This is the wheel at the back of a riding spur. It touches the horse's side and must roll along the coat, not scrape it.

- Turns on a fixed 4 mm nickel silver pin, in a slot 3.5 mm wide.
- Measured from the pin's axis, the slot's floor is 18 mm forward and the fork ends 5.6 mm rearward. The wheel must stand at least 8 mm beyond the fork.
- Takes 150 N sideways, 1 mm in from the rim, without a permanent bend.
- Separate blunt points, with no edge under 0.3 mm radius where it touches the horse.
- Runs dry in sweat, hair and grit, and must not rust.
- 12,000 a year.

A 29 mm wheel stands about 9 mm beyond the fork and clears the slot's floor by 3.5 mm. I blank it from 3 mm stainless 304 strip, which leaves 0.25 mm on each side in the slot.

Six points, each 7.3 mm wide with parallel sides, give a blunt touch and open gaps between them. A sideways knock bends a point at its root: 150 × 7.2 / (7.3 × 3² / 6) = 99 MPa, about half of yield. In 2 mm strip it would be about 220 MPa, and the point could stay bent.

The points' corners have a 1 mm radius and the gullets 0.6 mm. Tumbling brings the outline's edges to 0.4 mm. The bore is 4.4 mm: the 0.4 mm of play sheds grit without oil, and the hole is wide enough for its punch in 3 mm strip.

The model, in FreeCAD:

```python
"""Rowel."""

import math

import FreeCAD as App
import Part
from FreeCAD import Vector

TUMBLED_R = 0.4  # on the outline's edges, not the bore's
ROWEL_D = 29
ROWEL_T = 3
POINTS = 6
POINT_W = 7.3
POINT_R = 1
GULLET_R = 0.6
ROWEL_BORE = 4.4


def polar(radius, angle):
    return Vector(radius * math.cos(angle), radius * math.sin(angle), -ROWEL_T / 2)


def rowel_outline():
    half_pitch = math.pi / POINTS
    half_tip = math.asin(POINT_W / ROWEL_D)
    gullet = POINT_W / 2 / math.sin(half_pitch)
    edges = []
    for i in range(POINTS):
        angle = 2 * half_pitch * i
        tip_start = polar(ROWEL_D / 2, angle - half_tip)
        tip_end = polar(ROWEL_D / 2, angle + half_tip)
        edges += [
            Part.LineSegment(polar(gullet, angle - half_pitch), tip_start).toShape(),
            Part.Arc(tip_start, polar(ROWEL_D / 2, angle), tip_end).toShape(),
            Part.LineSegment(tip_end, polar(gullet, angle + half_pitch)).toShape(),
        ]
    return Part.Wire(edges)


def from_axis(edge):
    return math.hypot(edge.CenterOfMass.x, edge.CenterOfMass.y)


def is_upright(edge):
    return abs(edge.tangentAt(edge.FirstParameter).z) > 0.9


rowel = Part.Face(rowel_outline()).extrude(Vector(0, 0, ROWEL_T))
rowel = rowel.makeFillet(
    POINT_R, [e for e in rowel.Edges if is_upright(e) and from_axis(e) > ROWEL_D / 2 - 0.1]
)
rowel = rowel.makeFillet(
    GULLET_R, [e for e in rowel.Edges if is_upright(e) and from_axis(e) < ROWEL_D / 3]
)
rowel = rowel.makeFillet(TUMBLED_R, [e for e in rowel.Edges if not is_upright(e)])
rowel = rowel.cut(Part.makeCylinder(ROWEL_BORE / 2, ROWEL_T + 2, Vector(0, 0, -ROWEL_T / 2 - 1)))

result = rowel
Part.show(result)
```
